A round robot vacuum backs into this front of its station. Datum: floor under the docked robot's centre; y into the station, z up; mm.
- Clear the robot's wall, radius 169.
- Meet its two flats (x ±66, y 152, z 53, turned 23°) through 5 mm foam squeezed 1 to 1.5. The right one (x −66) has the dust port, 24 × 17, centred at x −63, z 50, under a rubber flap 30 × 23 × 2 that swings out into the spout.
- Duct socket: 27.15 bore, 7 deep, mouth at x −66, y 178, z 53.
- Hold two sprung pins, body 4, reaching 4 beyond their seats when the docked robot presses them in, against contacts at x ±9, y 168, z 72.7.
- Carry a beacon board: screws x ±37, y 194, z 101. Pass its infrared, yet look dark.
- Station plan at z 8: 218 × 174, sides bulged to radius 600, corners 38, centred on y 241; side walls start at y 204 and lean out 0.6° upward.
- Floor z 8 to 10.2, ceiling z 127, with seats at z 126.6 round its screws; screws at x ±36, y 182 below, x ±60, y 177 above. All screws are tapping screws 2.9 × 9.5.
- Loads: 16 kPa suction, 46 N docking push.
- 60,000 a year.

The part must look dark and still pass infrared, which settles tinted polycarbonate. It is injection moulded and pulled toward the robot, so spouts, bosses and spigot all lie along that pull; slide pins form the screw holes in the lugs.

The wall is 2.2 mm and follows a recess of radius 178 centred 2 mm behind the robot's centre, which leaves 11 mm behind the robot. The panel's sides stand upright while the station's walls lean out, so at the ceiling those stand 119 mm × tan 0.6° = 1.2 mm proud of it. Two spouts of 46 × 34 mm reach forward from it. Their lips are cut parallel to the robot's flats at 3.7 mm, so the 5 mm foam is squeezed by 1.3 mm. Only the right spout draws dust; the left one is a buffer, so that the push is shared. Suction on the open spout is about 41 × 29 mm × 16 kPa = 19 N, less than the docking push.

A spigot 27 mm outside and 23 mm inside enters the duct. A raised boss seats the pins 8 mm ahead of the recess wall, where their tips reach the contacts. Pins that reached only 4 mm when free would touch without force, so they must reach at least 5 mm free.

The pins' holes are 4.05 mm for a body of 4 mm, and the pins are glued in with epoxy; their collars on the boss take the robot's push. A press fit in holes of 3.92 mm would strain the polycarbonate by up to 0.08 / 3.92 = 2% for good, and above about 0.5% it may crack in time.

CAD program (CadQuery, mm):

```python
"""Station panel. The dark front, which lets the beacon's light through, with two spouts: the right one draws the dust, the left one is a buffer."""

import math
import cadquery as cq

WALL = 2.0
SHELL = 2.2  # outer walls
DRAFT = 0.6
PILOT = 2.4
BOSS = 6.4
PIN_BORE = 4.05  # the charging pins' bodies of 4 are glued in, for a press fit may crack the polycarbonate
COVE = WALL / 2
CONTACT_X = 9
BIN_R = 167.4
BIN_TOP = 68
BIN_RIM = BIN_TOP - 1.4
PORT_X, PORT_Z, FACET_X = 66, 53, (41, 88)
DOCK_Y, DOCK_HALF_W, DOCK_HALF_D, DOCK_CORNER, DOCK_BULGE = 241, 109, 87, 38, 600
DOCK_Z = 8
PANEL_TOP = 127
SEAM_Z = 178
DOCK_FLOOR = DOCK_Z + SHELL
PANEL_END, RECESS_R, RECESS_Y, HORN_R = 204, 178, 2, 20
SPOUT_SIZE, SPOUT_FLOOR, BROW = (46, 34), 176, (-84, -50, 68, 76)
SPOUT_WALL = 3
PORT_GAP = 3.7
PIN_Z = 72.7
PANEL_SCREWS = [(36, 182)]
PANEL_TOP_SCREWS = [(60, 177)]
PANEL_LUG_Z = PANEL_TOP - 0.4
PIPE_D = 27
PIPE_BORE = 23
SOCKET_DEPTH = 7
DOCK_BOARD_Y = 194
DOCK_BOARD_Z = 101
DOCK_BOARD_PITCH = 74


def polar(r, angle, about=(0, 0)):
    return about[0] + r * math.cos(math.radians(angle)), about[1] + r * math.sin(math.radians(angle))


def bearing(a, b):
    return math.degrees(math.atan2(b[1] - a[1], b[0] - a[0]))


def both_sides(spots):
    return [(side * x, y) for x, y in spots for side in (1, -1)]


def discs(spots, d):
    return cq.Sketch().push(spots).circle(d / 2)


def tiles(spots, w, h, r=0):
    sketch = cq.Sketch().push(spots).rect(w, h).reset()
    return sketch.vertices().fillet(r).reset() if r else sketch


def box(x0, x1, y0, y1, r=0):
    return tiles([((x0 + x1) / 2, (y0 + y1) / 2)], x1 - x0, y1 - y0, r)


def slot(at, length, width):
    return cq.Sketch().push([at]).slot(length - width, width)


def prism(sketch, start, end, lean=DRAFT, along="z"):
    """The sketch extruded from one level to another; it narrows toward the end by the draft."""
    if along == "y":  # the sketch is (x, z)
        return cq.Workplane("XZ", origin=(0, start, 0)).placeSketch(sketch).extrude(start - end, taper=lean)
    return cq.Workplane("XY", origin=(0, 0, start)).placeSketch(sketch).extrude(end - start, taper=lean)


DOCK_BOARD_SCREWS = both_sides([(DOCK_BOARD_PITCH / 2, DOCK_BOARD_Z)])
FACET = [(x, math.sqrt(BIN_R**2 - x**2)) for x in FACET_X]  # the flat that the left spout bears on
FACET_ANGLE = bearing(*FACET)

# Centres of the arcs in the station's plan: recess, bulged side, round corner and horn
RECESS_AT = (0, RECESS_Y)
SIDE_AT = (DOCK_HALF_W - DOCK_BULGE, DOCK_Y)
FRONT_AT = (0, DOCK_Y + DOCK_BULGE - DOCK_HALF_D)
reach = DOCK_BULGE - DOCK_CORNER
CORNER_AT = polar(reach, bearing(SIDE_AT, FRONT_AT) - math.degrees(math.acos(math.dist(SIDE_AT, FRONT_AT) / 2 / reach)), SIDE_AT)
reach, span = RECESS_R + HORN_R, math.dist(RECESS_AT, CORNER_AT)
HORN_AT = polar(
    reach,
    bearing(RECESS_AT, CORNER_AT) - math.degrees(math.acos((reach**2 + span**2 - (DOCK_CORNER - HORN_R) ** 2) / (2 * reach * span))),
    RECESS_AT,
)


def facet_y(x, z=PORT_Z):
    return FACET[0][1] + (abs(x) - FACET[0][0]) * math.tan(math.radians(FACET_ANGLE)) - (BIN_RIM - z) * math.tan(math.radians(DRAFT)) / math.cos(math.radians(FACET_ANGLE))


def recess_plan(inset=0):
    """The station's plan where the robot backs in."""
    a, b, c = bearing(SIDE_AT, CORNER_AT), bearing(CORNER_AT, HORN_AT), bearing(RECESS_AT, HORN_AT) - 180
    half = [(DOCK_HALF_W - inset, DOCK_Y)]
    for at, r, start, end in (
        (SIDE_AT, DOCK_BULGE, 0, a),
        (CORNER_AT, DOCK_CORNER, a, b),
        (HORN_AT, HORN_R, b, c),
    ):
        half += [polar(r - inset, (start + end) / 2, at), polar(r - inset, end, at)]
    points = half + [(0, RECESS_Y + RECESS_R + inset)] + [(-x, y) for x, y in reversed(half)]
    plan = cq.Workplane("XY").moveTo(*points[0])
    for middle, end in zip(points[1::2], points[2::2]):
        plan = plan.threePointArc(middle, end)
    return plan.close()


def before_facet(side, gap):
    """All that is nearer to the robot's flat than the gap."""
    x0, x1, reach = PORT_X - 30, PORT_X + 30, gap / math.cos(math.radians(FACET_ANGLE))
    return (
        cq.Workplane("XY", origin=(0, 0, 20))
        .polyline([(side * x0, facet_y(x0) + reach), (side * x1, facet_y(x1) + reach), (side * x1, 100), (side * x0, 100)])
        .close()
        .extrude(70)
    )


def spout(side, inset=0):
    return tiles([(side * PORT_X, PORT_Z)], SPOUT_SIZE[0] - 2 * inset, SPOUT_SIZE[1] - 2 * inset, 7 - inset)


def panel_room(inset):
    return recess_plan(inset).extrude(SEAM_Z)


def beside_spout(edge):
    """The upright edges where the spouts' outer sides meet the wall, in front and behind."""
    at = edge.Center()
    return 88 < abs(at.x) < 90 and 163 < at.y < 168 and abs(at.z - PORT_Z) < 1


panel = panel_room(0).cut(panel_room(SHELL))
panel = panel.intersect(prism(box(-150, 150, DOCK_Z, PANEL_TOP), PANEL_END, 150, along="y"))
for side in (1, -1):
    panel = (
        panel.union(prism(spout(side), SPOUT_FLOOR, 140, along="y").cut(panel_room(1)).cut(before_facet(side, PORT_GAP)))
        .union(prism(spout(side, -0.2), 155, SPOUT_FLOOR + WALL, along="y").intersect(panel_room(1)))
        .cut(prism(spout(side, SPOUT_WALL - 0.5), 140, SPOUT_FLOOR, along="y"))
    )
panel = panel.edges(
    cq.selectors.BoxSelector((-100, SPOUT_FLOOR - 0.1, 30), (100, SPOUT_FLOOR + 0.1, 80), boundingbox=True)
).fillet(COVE)
# The fillets run on round the spouts
panel = panel.edges().filter(beside_spout).fillet(COVE)

# Brow over the dust spout
x0, x1, z0, z1 = BROW
brow = (
    prism(box(*BROW, 1.5), SPOUT_FLOOR, 140, along="y")
    .cut(prism(box(x0 + WALL, x1 - WALL, z0 - 9, z1 - WALL), 140, SPOUT_FLOOR, along="y"))
    .cut(prism(spout(-1, 1.5), 140, SPOUT_FLOOR, 0, "y"))
    .cut(panel_room(1))
    .cut(before_facet(-1, 9))
)
panel = panel.union(brow)

# Spigot for the dust duct
socket = cq.Solid.makeCone(
    PIPE_BORE / 2,
    PIPE_BORE / 2 + SOCKET_DEPTH * math.tan(math.radians(DRAFT)),
    SOCKET_DEPTH,
    cq.Vector(-PORT_X, SPOUT_FLOOR + WALL, PORT_Z),
    cq.Vector(0, 1, 0),
)
spigot = prism(discs([(-PORT_X, PORT_Z)], PIPE_D), SPOUT_FLOOR + WALL, SPOUT_FLOOR + WALL + SOCKET_DEPTH, along="y").cut(cq.Workplane(obj=socket))
panel = panel.cut(prism(discs([(-PORT_X, PORT_Z)], PIPE_BORE - 1), SPOUT_FLOOR, SPOUT_FLOOR + WALL, 0, "y")).union(spigot)

# Boss of the charging pins
face = RECESS_Y + RECESS_R
panel = (
    panel.union(prism(slot((0, PIN_Z), 2 * CONTACT_X + 10, 10), face + 1, face - 8, along="y"))
    .cut(prism(slot((0, PIN_Z), 2 * CONTACT_X + 6.4, 6.4), face + 3, face - 5.5, along="y"))
    .cut(prism(discs(both_sides([(CONTACT_X, PIN_Z)]), PIN_BORE), face - 9, face - 5, 0, "y"))
)

# Bosses for the board, lugs for the screws in floor and ceiling
panel = panel.union(prism(discs(DOCK_BOARD_SCREWS, BOSS + 0.3), face - 2.6, DOCK_BOARD_Y, along="y")).cut(
    prism(discs(DOCK_BOARD_SCREWS, PILOT), DOCK_BOARD_Y, face - 1, along="y")
)
x, y = PANEL_SCREWS[0]
panel = panel.union(prism(tiles(both_sides([(x, DOCK_FLOOR + 4)]), 6, 8), face - 2.4, y + 3, along="y")).cut(
    prism(discs(both_sides(PANEL_SCREWS), PILOT), DOCK_FLOOR, DOCK_FLOOR + 9)
)
x, y = PANEL_TOP_SCREWS[0]
panel = panel.union(
    prism(tiles(both_sides([(x, PANEL_LUG_Z - 4)]), 6, 8), y - 8, y + 3, along="y").intersect(panel_room(1))
).cut(prism(discs(both_sides(PANEL_TOP_SCREWS), PILOT), PANEL_LUG_Z, PANEL_LUG_Z - 9))

result = panel
```
